This cap closes the front of an electric slide's body, guides the push rod and forms the forward end stop. Sizes in mm from the rod's axis and the body's front face.

- Body: face 41 wide, from 21.5 below to 21 above the axis; bore 24; M3 threads at ±16 across, 7 up, and at 0, 16.5 down.
- Two slots in the body, at ±17.8 across and 8.3 down, must stay open for 4 mm switches.
- A guide rail 9 wide slides over the cap, with its underside 21 above the axis.
- Rod 15.95, in a wrapped bush 16 x 18 x 10, with a wiper 16 x 20 x 3 ahead of it.
- Urethane bumper, 19.9 across, bored 16.6 and 3 long, with a bead 20.7 x 0.7 at its foot. The nut carrier, 23.4 across, touches it 15.5 inside the body and must meet metal at 14.
- The rod's 22 mm end flange comes within 7 of the body's face, and within 5.7 in a knock.
- Load: 720 N forward; about 2 kN in a knock.
- Indoors, 0 to 50 °C; 600 a year.

Rod and body bore have to share an axis, so I turn the 23.98 spigot and the 18 mm bush seat in one chucking, from 6061-T6. The outline is milled afterwards, and the cap is anodised black.

Everything for the rod sits in line: a 20 mm groove for the wiper, 10 mm of bush seat, then the bumper's recess, 1.5 deep with an undercut of 20.8 x 0.8 that holds the bead. The bumper stands out 1.5 mm, and after that the carrier should land on the spigot's end, 14 mm inside the body. With the brief's bumper, bored 16.6, it can't: urethane keeps its volume, and that bumper's 294 mm³ don't fit in the 193 mm³ that the recess leaves round the rod, so it spills over the spigot's end and holds the metal apart. Before any caps are made, I therefore ask the bumper's designer for a front bumper bored 18, which has 180 mm³ and fits the same recess. Its section is 40% smaller, 57 mm² instead of 95. In the same urethane, a knock that squeezes the bumper bored 16.6 by 1.3 mm would squeeze this one by at least 1.3 × √(95 / 57) = 1.7 mm, and the carrier would strike metal. So I also ask for a grade 95 / 57 = 1.67 times as stiff, which keeps the knock at about 2 kN. The model below draws only the cap, without the bumper. The slide's rear stop must keep the bumper bored 16.6: the ball nut that lands there has an end face 18.9 across, which would catch only 0.45 mm of rim round a bore of 18, and the rod's flange would run on into the collar. The front bumper gets a colour of its own, so that the two aren't swapped. The groove leaves 2 mm of wall in the spigot.

The flange is 2.5 thick, with a 19 mm collar that reaches 5.5 ahead of the body, just short of the rod's flange in a knock. Three countersunk M3 screws hold it. In a 2 kN knock they see an average of 2000 / 15.1 = 130 MPa. Round notches, 4.4 wide, leave the switch slots open.

The model, in build123d:

```python
"""Front cap.

X runs back into the body from the flange's front face, so the body's front face
lies at x = 2.5. Y and Z are measured from the rod's axis.
"""

from build123d import *

AXIS_Z = 21.5
WIDTH = 41
CORNER_R = 4
EDGE = 0.3  # broken edges
LEAD_IN = 0.5  # chamfer of seats and spigots
PILOT_PLAY = 0.02  # off each spigot
CLEARANCE = {2.5: 2.9, 3: 3.4, 4: 4.5}
COUNTERSINK = 6.8  # for ISO 10642 M3
MOUTH = 0.2  # chamfer at the mouth of the bumper's recess
BODY_TOP = 21
SLOT_Z = -8.3
SLOT_Y = 17.8
BORE_D = 24
CAP_SCREW_Y, CAP_SCREW_Z = 16, 7
CAP_LOW_SCREW_Z = -16.5  # a third screw shares the knock on the front stop
CAP_SCREWS = [(-CAP_SCREW_Y, CAP_SCREW_Z), (CAP_SCREW_Y, CAP_SCREW_Z), (0, CAP_LOW_SCREW_Z)]
CAP_T, CAP_INSET = 2.5, 0.5
COLLAR_D = 19
COLLAR_L = 3  # its end stays 0.2 short of the rod's flange in a knock
CAP_NOTCH_W = 4.4
ROD_HOLE_D = 16.6
CAP_SPIGOT_L, GLAND_D, GLAND_WALL = 14, 20, 2  # the wiper's groove
WIPER_L = 3
BUSH_D = 18
BUMPER_D = 20
BUMPER_SINK = 1.5
BEAD_D, BEAD_L = 20.8, 0.8  # the undercut that the bumper's bead snaps into


def front_face(x=0.0):
    """A face that looks forward, away from the body."""
    return Plane((x, 0, 0), x_dir=(0, -1, 0), z_dir=(-1, 0, 0))


def rear_face(x=0.0):
    """A face that looks back, into the body."""
    return Plane.YZ.offset(x)


def half_section(*points):
    """The half section of a round piece, from its corners (x, diameter)."""
    return Face(Wire.make_polygon([(x, d / 2, 0) for x, d in points]))


def bumper_recess():
    Hole(BUMPER_D / 2, BUMPER_SINK)
    Cone(BUMPER_D / 2, BUMPER_D / 2 + MOUTH, MOUTH, align=(Align.CENTER, Align.CENTER, Align.MAX), mode=Mode.SUBTRACT)
    with Locations((0, 0, -BUMPER_SINK)):
        Cylinder(BEAD_D / 2, BEAD_L, align=(Align.CENTER, Align.CENTER, Align.MIN), mode=Mode.SUBTRACT)


def countersunk_hole(depth):
    CounterSinkHole(CLEARANCE[3] / 2, COUNTERSINK / 2, depth, 90)


spigot_d, end = BORE_D - PILOT_PLAY, CAP_T + CAP_SPIGOT_L
with BuildPart() as cap:
    with BuildSketch(rear_face()):
        with Locations((0, (BODY_TOP - AXIS_Z) / 2)):
            RectangleRounded(WIDTH - 2 * CAP_INSET, BODY_TOP + AXIS_Z - 2 * CAP_INSET, CORNER_R - CAP_INSET)
        with Locations((-WIDTH / 2, SLOT_Z), (WIDTH / 2, SLOT_Z)):
            SlotCenterToCenter(WIDTH - 2 * SLOT_Y, CAP_NOTCH_W, mode=Mode.SUBTRACT)
    extrude(amount=CAP_T)
    revolve(half_section((-COLLAR_L, 0), (-COLLAR_L, COLLAR_D - 2 * LEAD_IN), (LEAD_IN - COLLAR_L, COLLAR_D), (CAP_T, COLLAR_D),
                         (CAP_T, spigot_d), (end - LEAD_IN, spigot_d), (end, spigot_d - 2 * LEAD_IN), (end, 0)), Axis.X)
    with Locations(rear_face(end)):
        bumper_recess()
        Hole(ROD_HOLE_D / 2)
    floor = end - BUMPER_SINK
    revolve(half_section((GLAND_WALL, 0), (GLAND_WALL, GLAND_D), (GLAND_WALL + WIPER_L, GLAND_D), (GLAND_WALL + WIPER_L, BUSH_D),
                         (floor - EDGE, BUSH_D), (floor, BUSH_D + 2 * EDGE), (floor, 0)), Axis.X, mode=Mode.SUBTRACT)
    with Locations(front_face()), Locations(*CAP_SCREWS):
        countersunk_hole(CAP_T)

result = cap.part
```
